Offcuts and slag from a laser cutter fall into a hopper with two slopes, front and rear. This part closes one end of the hopper, so that scrap and fumes stay inside. Sizes count from the middle of the hopper's mouth.

- The slopes are 3 mm steel. Their undersides start 180 to each side at mouth level and rise outward at 55°.
- A bed beam has a flat vertical face in the part's plane, from 251 to 459 above the mouth. The part is fixed to it. From 433 up a removable guard of 2 mm sheet lies flat on this face, and above the part the two close the hopper.
- Two cross tubes have their faces 480 to each side, from 265 to 425 up. The slopes run on over them.
- A flat plate lies round the mouth, at mouth level, and the part stands on it.
- All joints are permanent and closed against the blower's suction.
- Hot slag hits it; there is no other load worth counting.
- 400 a year.

A flat plate is enough, cut by laser from 3 mm S235 to match the slopes it is welded to.

Its outline follows the slopes but lies 10 mm further out, measured level. Square to the slope that leaves a ledge of 8 mm for a weld from below. So the lower edge is 380 mm wide where the slopes are 360 apart, and the sides rise at the same 55°.

At 413 mm up the plate has grown to 959 mm wide. There the edges turn upright, 0.5 mm short of each cross tube. The top is at 430 mm, which laps the flat of the beam's face by 179 mm. That is ample for welding, and the beam and its guard close the rest. The guard starts 3 mm above the plate, so a weld along the top edge must rise no more than 3 mm up the beam, or the guard won't lie flat. There are no holes or folds, and the same plate serves both ends.

The model, in CadQuery:

```python
"""Hopper side. The origin is at mouth level, midway between the slopes, on the outer face, which lies against the beam.
CROSS_YS and HOPPER_Y count from the front of the bed."""

import math
import cadquery as cq

PLATE = 3
CROSS_W = 100
CROSS_YS = (130, 1190, 1650)
HOPPER_Y = 660
HOPPER_H = 430
HOPPER_MOUTH = 360
HOPPER_ANGLE = 55

mouth, top = HOPPER_MOUTH / 2 + 10, CROSS_YS[1] - CROSS_W / 2 - HOPPER_Y - 0.5
knee = (top - mouth) * math.tan(math.radians(HOPPER_ANGLE))
side = (
    cq.Workplane("YZ")
    .polyline([(-mouth, 0), (mouth, 0), (top, knee), (top, HOPPER_H), (-top, HOPPER_H), (-top, knee)])
    .close()
    .extrude(-PLATE)
)

result = side
```
